- Holds two gel sandwiches back to back; with them forms a 140 mL chamber.
- Datum: centre of underside.
- Glass: 101 wide, stacks 4.6–5.5, bottom z 10, outer faces y ±18.2.
- Seals: hollow U-strips, 5 wide, 6 high, 1 mm walls; centre lines x ±46.5, z 19–89.
- Door pins: Ø4.9, y ±23.7, z 20.5, 30 N each. Door lugs: z 78–82.5.
- Latches: slide 6 mm on faces at x ±59; runners 11.7 wide, 7 deep. M3 inserts: y ±10.2, z 79.2.
- M4 terminals: x ±60.5, seated at z 95; 0.3 mm wires.
- Tank floor: Ø3.5 pegs, x ±68, y −12.5; rib 3 wide, 14 high, y 3, outward from x −64. One orientation only. Tank walls at the floor: x ±73.5 at y 0, y ±29.8 at x ±59; they lean outward.
- Lid pulls up 7 N; core and glass weigh 3.6 N.
- Buffer, 50 °C, 200 V; 5,000 yearly.

The chamber must not leak, so the frame is one PC injection moulding. It parts midway between the seal faces, which keeps the parting line out of the grooves. Slides form the ends, top and rail.

Each groove is 5 mm wide and 2.5 mm deep, with a 3 mm tongue that fills the hollow strip's foot. The seat at y ±11 lies 7.2 mm inside the glass's outer face, so a 5.5 mm stack never touches it.

End plates about 4 mm thick carry the pins in 5 mm holes, reamed in a jig for alignment. The posts are hollow, 12 mm wide inside, which keeps the walls even and guides the latch runners.

Weight alone cannot resist the 7 N pull. Two pairs of jaws with 2.8 mm gaps pinch the pegs. At an estimated 7 N each and 0.3 friction they add 8.4 N. A 7.6 mm notch in one sole clears the rib; the other sole has none, so a reversed core stays up.

CAD program (build123d, mm):

```python
"""Core."""

import math
from build123d import *

WIDTH = 108
DRAFT = 0.6
KEY_X = -64
KEY_Y = 3
KEY_T = 3
PEG_Y = -12.5
PLATE_W = 101
TALL_T = 3
SHORT_T = 1
GEL_T = 1
CORE_H, CORE_WALL, CHAMBER_X, CHAMBER_Z, CHANNEL_Y, WEB_Y, FACE_Y = 95, 3, 42, 23.5, 6, 8.5, 11
END_IN, END_OUT, END_Y, CAP_TIP, SOLE_TIP = 55, 59, 28.2, 70, 72.5
CAP_Z, CHANNEL_X = CORE_H - CORE_WALL, CHAMBER_X + CORE_WALL
TOE_Y, TOE_H, KEY_ROOM = 29.7, 5, 2.3  # the tank's leaning walls steer toes and soles over the rib and onto the pegs
JAW_L, JAW_T, JAW_TAPER, JAW_H, JAW_GAP, JAW_FLARE, JAW_SLIT = 10.6, 1.9, 0.6, 12, 2.8, 0.7, 1.5  # two jaws pinch each peg with 7 N, and hold the core down against the leads' pull
ROOF_Z, ROOF_RISE, GAS_Y, GAS_Z = 20, 1.2, 4.5, 14.5  # the anode's gas runs up the rail's roof and out through both posts
LEDGE_Z, GUIDE_X, GUIDE_Y, GUIDE_Z = 10, PLATE_W / 2 + 0.3, 17.7, 47
BAR_Z = 63
BAR_H = 20
GROOVE_W, GROOVE_LIP, TONGUE_H, GASKET_TOP = 5, 2, 2, 89
GASKET_H = 6
GASKET_WALL = 1
SQUEEZE = 1.3
GASKET_X, GASKET_Z = CHAMBER_X + GROOVE_LIP + GROOVE_W / 2, CHAMBER_Z - GROOVE_LIP - GROOVE_W / 2
RAIL_Z = GASKET_Z - GROOVE_W / 2 - GROOVE_LIP
GLASS_Y = WEB_Y + GASKET_H - SQUEEZE
DOOR_Y = GLASS_Y + SHORT_T + GEL_T + TALL_T
HINGE_Y = 23.7
HINGE_Z = 20.5
KNUCKLE_R = 3.5
PIN_HOLE = 5
LUG_Z = 78
LUG_H = 4.5
STROKE = 6
RUNNER_X = 52
EAR_Y, EAR_Z, EAR_H, ENTRY = 8.3, 57, 3, 9.3  # the latch's ears, behind the end plate, keep it from tipping; they go in ENTRY below the locked place
TOOTH = [(-1, 0), (0, 0), (0.6, 0.75), (0.6, 1.35), (0, EAR_H), (-1, EAR_H)]  # a detent on each leg; the pair clicks in with 4 N and lets go at 8 N
SCREW_Y = 10.2
SCREW_Z = 79.2
INSERT_D = 4
INSERT_HOLE = 6.5
PLUG_X = 60.5
STUD_HOLE = 4.2
EYE_R = 2.4
WIRE_HOLE = 1
CATHODE_X = CHAMBER_X - 1
CATHODE_Z = CHAMBER_Z + 3
ANODE_Z = 11
INLET_Z = 91.2
WIRE_HOLES = [(CHANNEL_X, -EYE_R, INLET_Z), (CHANNEL_X, EYE_R, ANODE_Z), (-CHANNEL_X, EYE_R, ANODE_Z)]


def box(x0, x1, y0, y1):
    return [(x0, y0), (x1, y0), (x1, y1), (x0, y1)]


def pair(*outlines):
    """Polygons together with their mirror images, left and right."""
    with BuildSketch() as both:
        for points in outlines:
            with BuildLine():
                Polyline(*points, close=True)
            make_face()
        mirror(about=Plane.YZ)
    return both.sketch


def band(width):
    """The gasket's U as a flat band."""
    with BuildSketch() as u:
        with BuildLine():
            FilletPolyline((-GASKET_X, GASKET_TOP), (-GASKET_X, GASKET_Z), (GASKET_X, GASKET_Z), (GASKET_X, GASKET_TOP), radius=GROOVE_W)
            offset(amount=width / 2, side=Side.BOTH)
        make_face()
    return u.sketch


def shelf(root, tip, z0, z1):
    """A bowed flange with a rounded rim, which stands out along x."""
    with BuildPart() as flange:
        with BuildSketch(Plane.XY.offset(z0)):
            with BuildLine():
                bow = ThreePointArc((root, -END_Y), (tip, 0), (root, END_Y))
                Line(bow @ 1, bow @ 0)
            make_face()
        extrude(amount=z1 - z0)
        with BuildSketch(Plane.YZ.offset(root)):
            Polygon(*box(-WIDTH, WIDTH, z0, z1), align=None)
        extrude(amount=tip - root + 1, taper=DRAFT, mode=Mode.INTERSECT)
        fillet(flange.edges().filter_by(GeomType.LINE, reverse=True), 0.9)
    return flange.part


def tooth(y, z, run=0):
    """A detent's outline; a notch for it may run on further down."""
    return [(y + out, z + up - (run if up < 1 else 0)) for out, up in TOOTH]


def post_channel():
    """The hollow of the right post, open to the end."""
    way_in = box(CHANNEL_Y - 1, EAR_Y + 0.3, EAR_Z - ENTRY - 0.2, EAR_Z - STROKE)
    with BuildPart() as channel:
        with BuildSketch(Plane.YZ.offset(END_OUT)):
            Polygon(*box(-CHANNEL_Y, CHANNEL_Y, -2, CAP_Z), align=None)
        extrude(amount=CHANNEL_X - END_OUT, taper=DRAFT)
        with BuildSketch(Plane.YZ.offset(END_OUT)):  # notches for the latch's teeth, locked and open, and the way in for its ears
            add(pair(tooth(CHANNEL_Y, EAR_Z), tooth(CHANNEL_Y, EAR_Z - STROKE, 1.2), way_in))
        extrude(amount=END_IN - END_OUT)
        with BuildSketch(Plane.YZ.offset(CHANNEL_X + 1)):  # gas window
            Polygon(*box(-GAS_Y, GAS_Y, GAS_Z, ROOF_Z + ROOF_RISE + 0.1), align=None)
        extrude(amount=-CORE_WALL - 1, taper=DRAFT)
    return channel.part


def rail_channel():
    """The hollow under the rail, whose roof rises to both ends."""
    with BuildPart() as channel:
        with BuildSketch():
            Rectangle(2 * CHAMBER_X + 0.8, 2 * CHANNEL_Y + 0.6)
        extrude(amount=CHAMBER_Z, taper=1)
        with BuildSketch(Plane.XZ):
            add(pair([(0, ROOF_Z), (CHAMBER_X + 1, ROOF_Z + ROOF_RISE), (CHAMBER_X + 1, CORE_H), (0, CORE_H)]))
        extrude(amount=WEB_Y, both=True, mode=Mode.SUBTRACT)
    return channel.part


def jaw_root():
    """The round groove in the end plate, into which the gap between two jaws runs out without a notch."""
    r, top = JAW_GAP / 2, JAW_H + 1
    with BuildPart() as groove:
        with BuildSketch(Plane.XZ):
            with BuildLine():
                Polyline((0, top + r), (0, 0), (r + JAW_FLARE, 0), (r, 2 * JAW_FLARE), (r, top))
                RadiusArc((r, top), (0, top + r), -r)
            make_face()
        revolve(axis=Axis.Z)
    return groove.part


def end_plates():
    """Both end plates, with their caps, soles, toes and jaws."""
    lean, inside, outside = END_Y * math.tan(math.radians(DRAFT)), JAW_GAP / 2, JAW_GAP / 2 + JAW_T
    with BuildPart() as end:
        with BuildSketch():
            Polygon((END_IN, 0), (END_IN + lean, -END_Y), (END_OUT, -END_Y), (END_OUT, END_Y), (END_IN + lean, END_Y), align=None)
        extrude(amount=CORE_H)
        add([shelf(END_OUT, CAP_TIP, CAP_Z, CORE_H + 1), shelf(END_OUT, SOLE_TIP, -0.2, CORE_WALL)])
        with BuildSketch(Plane.YZ.offset(END_IN + lean)):  # toes
            add(pair([(END_Y, 0), (TOE_Y - 1.2, 0), (TOE_Y, 1.2), (TOE_Y, TOE_H), (END_Y, TOE_H + 1)]))
        extrude(amount=END_OUT - END_IN - lean)
        with BuildSketch(Plane.YZ.offset(END_IN)):  # notches for the doors' lugs
            add(pair([(GUIDE_Y, LUG_Z - 0.7), (END_Y + 1, LUG_Z - 1.2), (END_Y + 1, LUG_Z + LUG_H + 1), (GUIDE_Y, LUG_Z + LUG_H + 0.5)]))
        extrude(amount=END_OUT - END_IN, mode=Mode.SUBTRACT)
        with BuildSketch(Plane.YZ.offset(END_OUT)), Locations((PEG_Y, 0)):  # jaws, flared below, in a gap of the sole
            Rectangle(2 * (outside + JAW_SLIT), 2 * JAW_H)
        extrude(amount=SOLE_TIP - END_OUT, taper=-DRAFT, mode=Mode.SUBTRACT)
        add(Pos(END_OUT, PEG_Y) * jaw_root(), mode=Mode.SUBTRACT)
        with BuildSketch(Plane.YZ.offset(END_OUT)), Locations((PEG_Y, 0)):
            add(pair([(inside + 1.5 * JAW_FLARE, -JAW_FLARE), (outside, -JAW_FLARE), (outside, JAW_H), (inside, JAW_H), (inside, 2 * JAW_FLARE)]))
        extrude(amount=JAW_L, taper=DRAFT)
        with BuildSketch(), Locations(Location((END_OUT, PEG_Y), -90)):  # the jaws thin toward their tips
            add(pair([(outside, 0), (outside, JAW_L), (outside - JAW_TAPER, JAW_L)]))
        extrude(amount=JAW_H, both=True, mode=Mode.SUBTRACT)
        mirror(about=Plane.YZ)
    return end.part


drilled = True

lip_x, above, low = GASKET_X + GROOVE_W / 2 + GROOVE_LIP + 0.4, CORE_H + 1, LEDGE_Z - CORE_WALL
rail, into_end = box(0, lip_x, RAIL_Z, CHAMBER_Z), END_IN + 1
guide = [(GUIDE_X, GUIDE_Z - 10), (GUIDE_X + 2, GUIDE_Z - 10), (GUIDE_X + 2, GUIDE_Z - 2), (into_end, GUIDE_Z - 2), (into_end, GUIDE_Z), (GUIDE_X + 1, GUIDE_Z), (GUIDE_X, GUIDE_Z - 2)]
upstand = [(GUIDE_X, LEDGE_Z - 1), (GUIDE_X + 2, LEDGE_Z - 1), (GUIDE_X + 2, LEDGE_Z + 5.5), (GUIDE_X + 1.2, LEDGE_Z + 5.5), (GUIDE_X, LEDGE_Z + 3)]
layers = [  # outlines seen from the front, and how far each stands out to both sides
    (WEB_Y, [rail, box(CHAMBER_X, into_end, low, above)]),  # posts and rail
    (FACE_Y, [rail, box(CHAMBER_X, lip_x, RAIL_Z, above), box(lip_x, into_end, CAP_Z, above)]),  # gasket seat
    (SCREW_Y + INSERT_D, [box(GUIDE_X, into_end, SCREW_Z - INSERT_D, SCREW_Z + INSERT_D)]),  # bosses for the inserts
    (GLASS_Y + SHORT_T, [box(GUIDE_X, GUIDE_X + 2, LEDGE_Z - 1, GUIDE_Z - 5)]),  # ribs from the ledges to the side guides
    (GUIDE_Y, [guide]),  # side guides for the plates
    (HINGE_Y - KNUCKLE_R, [box(GASKET_X, into_end, low, LEDGE_Z + 0.17), upstand]),  # ledges
    (CORE_WALL / 2, [box(0, CHAMBER_X + 1, BAR_Z - BAR_H / 2, BAR_Z + BAR_H / 2), box(CATHODE_X - 3, CHAMBER_X + 1, CHAMBER_Z - 1, CATHODE_Z + 3)]),  # crossbar, gussets
]
with BuildPart() as core:
    for depth, outlines in layers:
        with BuildSketch(Plane.XZ):
            add(pair(*outlines))
        extrude(amount=depth, both=True, taper=DRAFT)
    with BuildSketch(Plane.YZ):  # the ledges fall away, so that the plates lean off the gasket when the door opens
        add(pair([(DOOR_Y - TALL_T, LEDGE_Z), (DOOR_Y + 2.5, LEDGE_Z - 1.1), (DOOR_Y + 2.5, LEDGE_Z + 1), (DOOR_Y - TALL_T, LEDGE_Z + 1)]))
    extrude(amount=GUIDE_X, both=True, mode=Mode.SUBTRACT)
    add(end_plates())
    for turn in (Rot(0, 0, 0), Rot(0, 0, 180)):
        floor = Plane(turn * Plane.XZ.offset(WEB_Y).location)
        with BuildSketch(floor):  # gasket groove
            add(band(GROOVE_W))
        extrude(amount=FACE_Y - WEB_Y, mode=Mode.SUBTRACT)
        with BuildSketch(floor):  # its tongue
            add(band(GROOVE_W - 2 * GASKET_WALL))
        extrude(amount=TONGUE_H)
        add(turn * post_channel(), mode=Mode.SUBTRACT)
        with Locations(turn * Plane.YZ.offset(END_OUT).location):
            with Locations((-SCREW_Y, SCREW_Z), (SCREW_Y, SCREW_Z)):
                Hole(INSERT_D / 2, INSERT_HOLE)
            if drilled:
                with Locations((-HINGE_Y, HINGE_Z), (HINGE_Y, HINGE_Z)):
                    Hole(PIN_HOLE / 2, END_OUT - END_IN)
    add(rail_channel(), mode=Mode.SUBTRACT)
    with BuildSketch(Plane.XZ):  # windows in the posts' sides, in which the latches' ears run
        add(pair(box(RUNNER_X - 0.1, END_IN + 0.05, EAR_Z - ENTRY - 0.2, EAR_Z + EAR_H + 0.5)))
    extrude(amount=WEB_Y, both=True, mode=Mode.SUBTRACT)
    with Locations((-CATHODE_X, 0, CATHODE_Z), (CATHODE_X, 0, CATHODE_Z)):  # the cathode is laced through both gussets
        Cylinder(WIRE_HOLE / 2, CORE_WALL, rotation=(90, 0, 0), mode=Mode.SUBTRACT)
    with Locations(*WIRE_HOLES):
        Cylinder(WIRE_HOLE / 2, 2 * CORE_WALL + 1, rotation=(0, 90, 0), mode=Mode.SUBTRACT)
    with Locations((0, 0, CORE_H)), GridLocations(2 * PLUG_X, 0, 2, 1):
        Hole(STUD_HOLE / 2, CORE_WALL + 1)
    with BuildSketch(Plane.YZ.offset(KEY_X + KEY_ROOM)), Locations((KEY_Y, 0)):  # notch in the sole at the -x end for the tank's rib
        Rectangle(KEY_T + 2 * KEY_ROOM, 2 * JAW_H)
    extrude(amount=-KEY_X - KEY_ROOM - SOLE_TIP - 1, taper=-1, mode=Mode.SUBTRACT)
    split(bisect_by=Plane.XY, keep=Keep.TOP)
    split(bisect_by=Plane.XY.offset(CORE_H), keep=Keep.BOTTOM)

result = core.part
```
